- This piece bridges the middle of a roller's horizontal run, between two guide pieces that move apart.
- Datum: module centre plane, centre line of the run, mounting face.
- Roller: 16 mm diameter, 7.1 to 14.9 mm from the face. Its pin's 13 mm head starts at 5.5.
- The moving pieces overlap it with tongues 11.2 mm from the face. Tongue tips draw back to 20 mm from centre at most; the full-depth bodies close in to 23 mm up to 13 mm above the run, and slant in from there to 20 mm at 28 mm above it.
- Key strip: 9.97 mm wide, 2 mm proud, 3.5 mm below the run.
- M5 threads on the centre plane, 21 mm above and 16 mm below the run.
- A lever hub sweeps up to 36 mm below the run.
- Roller load 70 N, reversing; dry hall; 300 a year.

The roller must find a flank here before it leaves a tongue. With tips 20 mm from centre, I make the piece 46 mm wide at the track: 3 mm of lap at each end, and exactly the room left when the bodies close in. The last 1.5 mm of each flank falls back by 0.2 mm, so the roller climbs no step.

It is 11 mm thick, under tongues that start at 11.2 mm. The roller bears on the upper 3.9 mm, less a 0.4 mm edge chamfer. Rolling contact on so narrow a strip calls for a hard surface: 16MnCr5, milled, cased, and the 16.1 mm track ground. The floor is 4.5 mm from the mounting face, 1 mm behind the pin head.

A keyway 2.2 mm deep fits over the strip and sets the height. Two M5 screws, sunk 5 mm, hold the piece. The lower edge stops 24 mm below the run, clear of the lever hub.

The part in CadQuery (millimetres):

```python
"""Centre cam. Y = 0 lies 45 mm below the centre line of the run; X = 0 is the module's centre plane and Z = 0 the mounting face."""

import cadquery as cq

CLEARANCE = {2: 2.2, 3: 3.4, 4: 4.5, 5: 5.5, 6: 6.6}
COUNTERBORE = {2: 4.2, 3: 6.2, 4: 8, 5: 9.5, 6: 11.5}
LEAD_IN = 0.4
UPPER_SLOT_UP = 146
STRIP_UP = 121.5
STRIP_W = 10
BEND_R = 45
RUN_UP = 125
BEND_UP = RUN_UP - BEND_R
CAM_TOP = 73
CENTRE_T = 11
CENTRE_W = 40
CENTRE_BOTTOM = 21
TRACK_FLOOR, KEYWAY_DEPTH = 4.5, 2.2
RUN_W = 16.1
LAP, LAP_TOP, RAMP_L, RAMP = 3, 58, 1.5, 0.2  # the centre piece still laps the tongues at the widest stroke, and their flanks end in ramps
CENTRE_SCREWS = [(0, UPPER_SLOT_UP - BEND_UP), (0, 29)]
M5_SINK = 5
HANDS = (-1, 1)


def t_slot(half):
    """A symmetric outline: the points of its right half, then their mirror images across X = 0."""
    return [*half, *[(-x, y) for x, y in reversed(half)]]


CENTRE_END = CENTRE_W / 2 + LAP
CENTRE_HALF = [(CENTRE_END, CENTRE_BOTTOM), (CENTRE_END, LAP_TOP - 1), (CENTRE_W / 2, CAM_TOP)]
CENTRE_FLANK = [(-CENTRE_END, RAMP), (RAMP_L - CENTRE_END, 0), (CENTRE_END - RAMP_L, 0), (CENTRE_END, RAMP)]

track = (
    cq.Workplane("XY", origin=(0, 0, TRACK_FLOOR))
    .polyline([(-h * x, BEND_R + h * (RUN_W / 2 + back)) for h in HANDS for x, back in CENTRE_FLANK])
    .close()
    .extrude(CENTRE_T)
)
track_mouth = cq.selectors.BoxSelector(
    (-CENTRE_END, BEND_R - RUN_W / 2 - RAMP, CENTRE_T - 0.01),
    (CENTRE_END, BEND_R + RUN_W / 2 + RAMP, CENTRE_T + 0.01),
)
keyway = cq.Workplane("XY", origin=(0, STRIP_UP - BEND_UP, 0)).box(
    2 * CENTRE_END, STRIP_W, KEYWAY_DEPTH, centered=(True, True, False)
)

result = (
    cq.Workplane("XY")
    .polyline(t_slot(CENTRE_HALF))
    .close()
    .extrude(CENTRE_T)
    .cut(track)
    .edges(track_mouth)
    .chamfer(LEAD_IN)
    .cut(keyway)
    .copyWorkplane(cq.Workplane("XY", origin=(0, 0, CENTRE_T)))
    .pushPoints(CENTRE_SCREWS)
    .cboreHole(CLEARANCE[5], COUNTERBORE[5], M5_SINK)
)
```
